- Rear wall of a tilting cradle. It carries the worm box that turns a welding table.
- Datum: x from the table's axis; z from the axis of the worm box's worm, which lies along x at the box's mid-height; y backwards from the table's axis. The wall's rear face is at y 117.
- Side plates at x ±202; floor at z −88; top plate at z +118. A shelf meets the front face at z −14 to −4.
- Worm box: output axis at x −121.4, y 175, 60 mm from its base. The base is 120 wide and 85 high, with M8 holes at ±40 and ±35. Gear centres are 213 mm.
- Pinion force: 3.3 kN at the drive's torque limit, at z +94.
- The table's gear, radius 193.5, turns at z +79 to +109 and reaches through the wall.
- A guard tongue, 38 wide, joins the rear face at x −121.4, z +61 to +67.
- 300 needed yearly.

Gear centres decide this part. The worm box's base must lie at y 175 − 60 = 115, which is 2 mm below the rear face. The seat is therefore milled 2 mm deep after welding, in the same setting as the spindle's bores.

The seat's right wall, at x −61.4, locates the box sideways. There is 3 mm free on the left and 8 mm above and below, so the box can be pushed against that wall before its screws are tightened in 9 mm holes.

The plate is 12 mm S235, laser cut, and keeps 10 mm under the worm box.

At the front face the gear is 325 mm wide. A notch 340 mm wide clears it by 7.5 mm each side, and its sill lies 7 mm under the gear. The two 32 mm horns beside the notch reach up to support the top plate.

The model, in OpenSCAD:

```openscad
// Cradle back. Here y = 0 is the rear face, which lies 117 behind the table's axis; x and z are the brief's.

$fn = 96;
eps = 0.01;

SIDES = [-1, 1];  // left, right
CLEAR_8 = 9;  // ISO 273 medium
PLATE = 12;

MODULE = 3;
PINION_SHIFT = 0.5;
WORM_BASE = 60;
WORM_HALF_W = 42.5;
WORM_FOOT_X = 35;
WORM_FOOT_IN = 20;
WORM_FEET = [for (a = SIDES, b = SIDES) [a * WORM_FOOT_X, b * (WORM_BASE - WORM_FOOT_IN)]];  // (z, x)
CRADLE_HALF = 214;
CRADLE_BOTTOM = 333;
CRADLE_TOP = 563;
CRADLE_REAR = 117;
BACK_TOP = 505;
BACK_NOTCH = 170;
BACK_NOTCH_R = 5;
CRADLE_IN = CRADLE_HALF - PLATE;
GEAR_TEETH = 127;
TURN_PINION_TEETH = 14;
// the worm box's seat is milled with the spindle's bores; its floor and right wall set the gears' centres
TURN_SEAT_SUNK = 2;
TURN_SEAT_MARGIN = 8;
TURN_PINION_Y = CRADLE_REAR - TURN_SEAT_SUNK + WORM_BASE;
TURN_WORM_Z = 433;
TURN_PINION_X = -sqrt(pow(MODULE * ((GEAR_TEETH + TURN_PINION_TEETH) / 2 + PINION_SHIFT), 2) - pow(TURN_PINION_Y, 2));

bottom = CRADLE_BOTTOM + PLATE - TURN_WORM_Z;
sill = BACK_TOP - TURN_WORM_Z;
top = CRADLE_TOP - PLATE - TURN_WORM_Z;

// A rectangle between two corners, rounded by radius.
module rounded(low, high, radius) {
    offset(r = radius)
        offset(delta = -radius)
            translate(low)
                square(high - low);
}

module back_section() {
    difference() {
        translate([-CRADLE_IN, bottom])
            square([2 * CRADLE_IN, top - bottom]);
        // the gear turns in the notch
        rounded([-BACK_NOTCH, sill], [BACK_NOTCH, top + 2 * BACK_NOTCH_R], BACK_NOTCH_R);
    }
}

module turn_seat() {
    half_w = WORM_HALF_W + TURN_SEAT_MARGIN;
    rounded([TURN_PINION_X - WORM_BASE - 3, -half_w], [TURN_PINION_X + WORM_BASE, half_w], TURN_SEAT_MARGIN);
}

// drawn in x and z, with the thickness towards -y
rotate([90, 0, 0])
    difference() {
        linear_extrude(PLATE)
            back_section();

        translate([0, 0, -eps])
            linear_extrude(TURN_SEAT_SUNK + eps)
                turn_seat();

        for (foot = WORM_FEET)
            translate([TURN_PINION_X + foot[1], foot[0], -eps])
                cylinder(d = CLEAR_8, h = PLATE + 2 * eps);
    }
```
